Fingers and weed must be kept from each of a bait boat's two propellers, and the boat is set down on gravel on whatever protects them, weighing up to 72 N. Take the propeller's hub as datum. The propeller is 60 mm across; its 37 mm motor lies ahead on a shaft rising 10° forward, and ends 77 mm ahead of the hub. The hull's flat bottom is 18 mm above the hub, with screw bosses for 2.9 mm screws 2 mm aft and 86 mm ahead, 40 mm to each side. A tunnel 66 mm wide is let into that bottom; 105 mm ahead of the hub its roof is 49 mm above the hub. The tunnel runs out through the stern, and 21 mm aft of the hub its roof has come down to 28 mm above the hub. The ground may be no nearer than 36 mm below the hub. No gap may pass a 12 mm probe, yet water must flow freely. 8,000 a year.

This must be open to water, closed to fingers and tough on gravel: a cage, moulded in PA6-GF30.

It is a trough of 33 mm inside radius, 3 mm clear of the propeller. Bars stand at 11 mm pitch. Every slot is cut straight up and down, so a two-part mould forms them all without slides. Draft opens the slots from 7.8 to about 9 mm, well inside the 12 mm limit. The nose is raked at 50° so that weed slides under it.

The bottom is 3 mm thick where the boat stands, and the sides 2.4 mm. A flange 2.5 mm thick lies flat on the hull and takes the four screws.

The tunnel leaves a way in above the flange. Five prongs rise into it at the front and end about 6 to 9 mm below its roof. The widest gap, over the outer prongs, is about 11 mm, which is close to the limit. At the stern the roof comes down to about 10 mm above the flange, so no prongs stand there.

A 12 mm probe stays out, but a child's finger does not. The blades turn only 5 to 6 mm inside the bars' outer faces, where an adult's fingertip can touch them too; ISO 13857 asks for 80 mm behind a slot 8 to 10 mm wide. Slots of 4 mm would shut fingertips out, but would soon clog with weed. So the hull's designer is asked for a yellow waterproof label, 60 x 30 mm, on the stern above each tunnel's outlet, with a sign of a hand and a propeller and the words "Switch off before hands come near". The guard ends below the label and leaves it in sight. The label itself keeps no finger out, so children must stay clear of the boat until it is switched off.

The model, in FreeCAD:

```python
"""Guard. A cage of bars and hoops round motor and propeller, with prongs that bar the tunnel ahead of it. No gap passes a 12 mm probe.
x runs aft from a point 42 mm ahead of the propeller's hub, y to starboard, z up from the height of the hub. KEEL_Z and DRIVE_Z are heights above the ground."""

import math
import FreeCAD as App
import Part
from FreeCAD import Vector

BEAM = 310
KEEL_Z = 54  # the drives hang below the keel, so that they stay under water when the bait has gone
CLEAR_D = 3.4
FIN_DRAFT = 0.6
SHUT_OFF = 4
DRIVE_Z = 36
TUNNEL_R = 33
GUARD_L = 130
GUARD_T = 3
GUARD_BAR = 4.5
GUARD_LEAN = 3
GUARD_RAKES = (50, SHUT_OFF)
BAR_W, BAR_PITCH, PRONG_R, PRONG_RISE, GUARD_SCREW_X, GUARD_SCREW_Y = 3.2, 11, 28, 15, 44, 40


def tan(degrees):
    return math.tan(math.radians(degrees))


def across(profile, reach=BEAM):
    """A side profile of (x, z) corners, drawn out across the boat."""
    points = [Vector(x, -reach / 2, z) for x, z in profile]
    return Part.Face(Part.makePolygon(points + points[:1])).extrude(Vector(0, reach, 0))


def tub(x0, x1, half_width, radius, z0, z1, draft):
    """A drafted block with round corners, of the given plan at z0 and opening out toward z1."""
    right, left, side = x1 - radius, x0 + radius, half_width - radius
    centres = [(right, side), (left, side), (left, -side), (right, -side)]
    wires = []
    for z, r in ((z0, radius), (z1, radius + abs(z1 - z0) * tan(draft))):
        arcs = [Part.makeCircle(r, Vector(x, y, z), Vector(0, 0, 1), 90 * i, 90 * i + 90) for i, (x, y) in enumerate(centres)]
        edges = []
        for arc, following in zip(arcs, arcs[1:] + arcs[:1]):
            edges += [arc, Part.makeLine(arc.valueAt(arc.LastParameter), following.valueAt(following.FirstParameter))]
        wires.append(Part.Wire(edges))
    return Part.makeLoft(wires, True, True)


GUARD_SCREWS = [(x, y) for x in (-GUARD_SCREW_X, GUARD_SCREW_X) for y in (-GUARD_SCREW_Y, GUARD_SCREW_Y)]


def trough(r, top, length):
    """A half round with drafted sides up to top, along x."""
    x = -length / 2
    y, z = r * math.cos(math.radians(GUARD_LEAN)), -r * math.sin(math.radians(GUARD_LEAN))
    spread = (top - z) * tan(GUARD_LEAN)
    bottom = Part.Arc(Vector(x, -y, z), Vector(x, 0, -r), Vector(x, y, z)).toShape()
    sides = Part.makePolygon([Vector(x, y, z), Vector(x, y + spread, top), Vector(x, -y - spread, top), Vector(x, -y, z)])
    return Part.Face(Part.Wire([bottom] + sides.Edges)).extrude(Vector(length, 0, 0))


FLANGE_OF_GUARD, GUARD_TOP = 2.5, KEEL_Z - DRIVE_Z


def basket(depth):
    """The guard as a solid about a level line through the propeller's hub, depth under its outer face: a trough with a raked nose and tail."""
    ends = [[(way * (GUARD_L / 2 - GUARD_BAR + (GUARD_T - depth) / math.cos(math.radians(rake)) - (GUARD_TOP - z) * tan(rake)), z) for z in (-DRIVE_Z - 1, GUARD_TOP)[::way]]
            for way, rake in zip((-1, 1), GUARD_RAKES)]
    return trough(TUNNEL_R + GUARD_T - depth, GUARD_TOP, GUARD_L).common(across(ends[0] + ends[1]))


under, low, reach, gap, side = GUARD_TOP - FLANGE_OF_GUARD, -DRIVE_Z - 1, GUARD_SCREW_Y + 4.5, BAR_PITCH - BAR_W, 2 * BAR_PITCH + BAR_W / 2
hoops = (-GUARD_L, -1.5 * BAR_PITCH, 1.5 * BAR_PITCH, 4.5 * BAR_PITCH, GUARD_L)

guard = basket(0).common(tub(-GUARD_L, GUARD_L, side + 3, 3, under, low, -2))  # the bottom, on which the boat is set down, is thicker than the sides
guard = guard.fuse(basket(0.6))
guard = guard.common(Part.makeBox(2 * GUARD_L, BEAM, under - low, Vector(-GUARD_L, -BEAM / 2, low))).removeSplitter()

gaps = []
for x0, x1 in zip(hoops, hoops[1:]):
    slot = tub(x0 + BAR_W / 2, x1 - BAR_W / 2, gap / 2, 1, under, low, FIN_DRAFT)
    gaps += [slot.translated(Vector(0, k * BAR_PITCH, 0)) for k in (-1.5, -0.5, 0.5, 1.5)]
slot = tub(-gap / 2, gap / 2, (reach - side) / 2, 1, under, low, FIN_DRAFT)
count = GUARD_L // BAR_PITCH
for i in range(count):
    for y in (-(reach + side) / 2, (reach + side) / 2):
        gaps.append(slot.translated(Vector((i - (count - 1) / 2) * BAR_PITCH, y, 0)))
guard = guard.cut(gaps)

guard = guard.fuse(tub(-GUARD_L / 2, GUARD_L / 2, reach, 3, under, GUARD_TOP, 1)).removeSplitter()
screws = [Part.makeCylinder(CLEAR_D / 2, FLANGE_OF_GUARD, Vector(x, y, under)) for x, y in GUARD_SCREWS]
guard = guard.cut([basket(GUARD_T)] + screws)

prongs = []
for k in range(-2, 3):
    tip = PRONG_RISE + math.sqrt(PRONG_R ** 2 - (k * BAR_PITCH) ** 2)
    prong = tub(-1.5, 1.5, 1.1, 0.5, tip, GUARD_TOP, 1)
    prongs.append(prong.translated(Vector((GUARD_BAR - GUARD_L) / 2, k * BAR_PITCH, 0)))

result = guard.fuse(prongs).removeSplitter()
Part.show(result)
```
